- Meters propane for a 13 kW burner and mixes it with air: 0.93 kg/h at 37 mbar.
- Lies level under the fire pan of an outdoor table, on one axis between two fittings.
- Outlet: a brass elbow with a G 1/2 female thread, 15 mm deep.
- Inlet: a gas line with a 3/8 inch 45° flare nut, 5/8-18 UNF (SAE J512). This joint is under pressure and must seal without rubber.
- Rainwater runs back from the burner through the elbow. It must drain here and never cover the jet.
- It must be impossible to fit back to front.
- 500 a year.

Free-cutting brass C360 suits a small part with two threads and a fine hole. It is turned from 24 mm hexagon bar, which leaves flats for the spanner, and is 45 mm long.

The orifice is 1.8 mm: at 37 mbar propane leaves at about 63 m/s, and 2.54 mm² with a discharge coefficient near 0.87 passes 0.93 kg/h. Drill cones on both sides shorten it to 4 mm.

The jet fires into a 12 mm chamber with six 5 mm air holes, one through each flat. Whatever angle the thread stops at, a hole lies at or close to the bottom, and its sill is about 5 mm below the jet.

The inlet ends in a 45° cone that seals metal on metal. Its thread is 15.9 mm across and the outlet's 21 mm, so the ends cannot be swapped. Grooves behind both threads give the tool its run-out.

The part in FreeCAD (millimetres):

```python
"""Air mixer. Gas comes in at the flare; its jet draws air through the holes in the hexagon. It lies level, so the lowest hole drains it below the jet."""

from math import cos, radians, sin, tan
import FreeCAD as App
import Part
from FreeCAD import Vector

G12 = 20.955
FLARE = 15.875
FLARE_CONE = 3.5
GAS_WAY, MIX_WAY, POINT = 8, 12, tan(radians(31))  # POINT: a drill's cone, over its radius
MIXER_AF, MIXER_HEX, MIXER_STUB, MIXER_CHAMFER, GROOVE_D, GROOVE_W = 24, 16, 13, 1.5, 18.2, 3.15
FLARE_STUB, FLARE_GROOVE_D = 16, 13.8
ORIFICE, FEED_DEEP, CHAMBER_DEEP, AIR_D, AIR_DOWN, AIR_COUNT = 1.8, 13, 23, 5, 7, 6  # 13 kW of propane at 37 mbar

ORIGIN, X, Z = Vector(0, 0, 0), Vector(1, 0, 0), Vector(0, 0, 1)


def turned(*profile):
    """A solid of revolution about z from (diameter, z) corners."""
    points = [Vector(d / 2, 0, z) for d, z in profile]
    return Part.Face(Part.makePolygon(points + points[:1])).revolve(ORIGIN, Z, 360)


def hexagon(af, z0, z1):
    r = af / cos(radians(30)) / 2
    points = [Vector(r * cos(radians(60 * i)), r * sin(radians(60 * i)), z0) for i in range(6)]
    return Part.Face(Part.makePolygon(points + points[:1])).extrude(Vector(0, 0, z1 - z0))


def mixer_stub(d, groove, length, nose):
    return turned((0, 0), (groove, 0), (groove, GROOVE_W), (d, GROOVE_W), (d, length - nose), (d - 2 * nose, length), (0, length))


top, bottom = MIXER_STUB, -MIXER_HEX - FLARE_STUB
mixer = (
    hexagon(MIXER_AF, -MIXER_HEX, 0)
    .common(turned((0, 0), (MIXER_AF, 0), (MIXER_AF + 4, -1), (MIXER_AF + 4, 1 - MIXER_HEX), (MIXER_AF, -MIXER_HEX), (0, -MIXER_HEX)))
    .fuse(mixer_stub(G12, GROOVE_D, MIXER_STUB, MIXER_CHAMFER))
    .fuse(
        mixer_stub(FLARE, FLARE_GROOVE_D, FLARE_STUB, FLARE_CONE)
        .rotated(ORIGIN, X, 180)
        .translated(Vector(0, 0, -MIXER_HEX))
    )
    .cut(turned((0, bottom), (GAS_WAY, bottom), (GAS_WAY, bottom + FEED_DEEP), (ORIFICE, bottom + FEED_DEEP + POINT * (GAS_WAY - ORIFICE) / 2),
                (ORIFICE, top - CHAMBER_DEEP - POINT * (MIX_WAY - ORIFICE) / 2), (MIX_WAY, top - CHAMBER_DEEP), (MIX_WAY, top), (0, top)))
)
air_hole = Part.makeCylinder(AIR_D / 2, MIXER_AF, Vector(MIX_WAY / 2 - 1, 0, -AIR_DOWN), X)
for i in range(AIR_COUNT):
    mixer = mixer.cut(air_hole.rotated(ORIGIN, Z, 30 + i * 360 / AIR_COUNT))

result = mixer.removeSplitter()
Part.show(result)
```
